This is the bonnet of a table-top car model, on which pupils lay a wet rain sensor of 52 × 35 mm. Measure from the front face of the windscreen frame, at mid-width.

It lies on two stands, 28 mm wide at 52 mm left and right, whose flat tops run 77 mm forward and fall 8°. The frame is 175 mm wide and 2 mm thick, and the bonnet should match its width. At 62 mm left and right the frame has slots 7.5 mm wide and 3.5 mm high, starting at the level of the stands' tops. A wedge about 2 mm thick goes into each slot above the bonnet and holds it down. Leave 0.25 mm to the frame for glue.

The bonnet may reach 135 mm forward. A finger may press any edge with 5 N. Water must run off to the front. Fifty a year, with no tooling.

The stands already give the slope, so a flat sheet is enough. I laser-cut it from ABS, which needs no tool and takes a knock better than acrylic.

The slot is 3.5 mm high and the wedge needs about 2 mm, which leaves 1.5 mm for the sheet. The worst press is at the front edge. With 120 mm of length the bonnet overhangs the stands by about 43 mm, so 5 N gives 215 N mm. If only a strip as wide as one stand carried it, 28 × 1.5² / 6 = 10.5 mm³, the stress would be about 20 MPa, half of what ABS stands.

Width is 175 mm, flush with the frame. Two tabs, 7 mm wide and 1.75 mm long, enter the slots with 0.5 mm play and, after the glue gap, end inside the frame's thickness. The outer corners are rounded to 1 mm for hands.

CAD program (FreeCAD, mm):

```python
"""Hood, drawn level: y = 0 is its rear edge, 0.25 mm in front of the frame, and z = 0 its underside."""

import FreeCAD as App
import Part
from FreeCAD import Vector

BODY_W = 175
HOOD_L = 120
HOOD_T = 1.5
HOOD_GAP = 0.25  # glue line to the frame
SHEET_T = 2  # thickness of the frame
SHEET_R = 1
KEY_X = 62
KEY_W = 7

hood = Part.makeBox(BODY_W, HOOD_L, HOOD_T, Vector(-BODY_W / 2, -HOOD_L, 0))
upright = [e for e in hood.Edges if abs(e.Length - HOOD_T) < 1e-6]
hood = hood.makeFillet(SHEET_R, upright)

tabs = [
    Part.makeBox(KEY_W, SHEET_T - HOOD_GAP, HOOD_T, Vector(x - KEY_W / 2, 0, 0))
    for x in (-KEY_X, KEY_X)
]  # tabs into the frame
hood = hood.fuse(tabs).removeSplitter()

result = hood
Part.show(result)
```
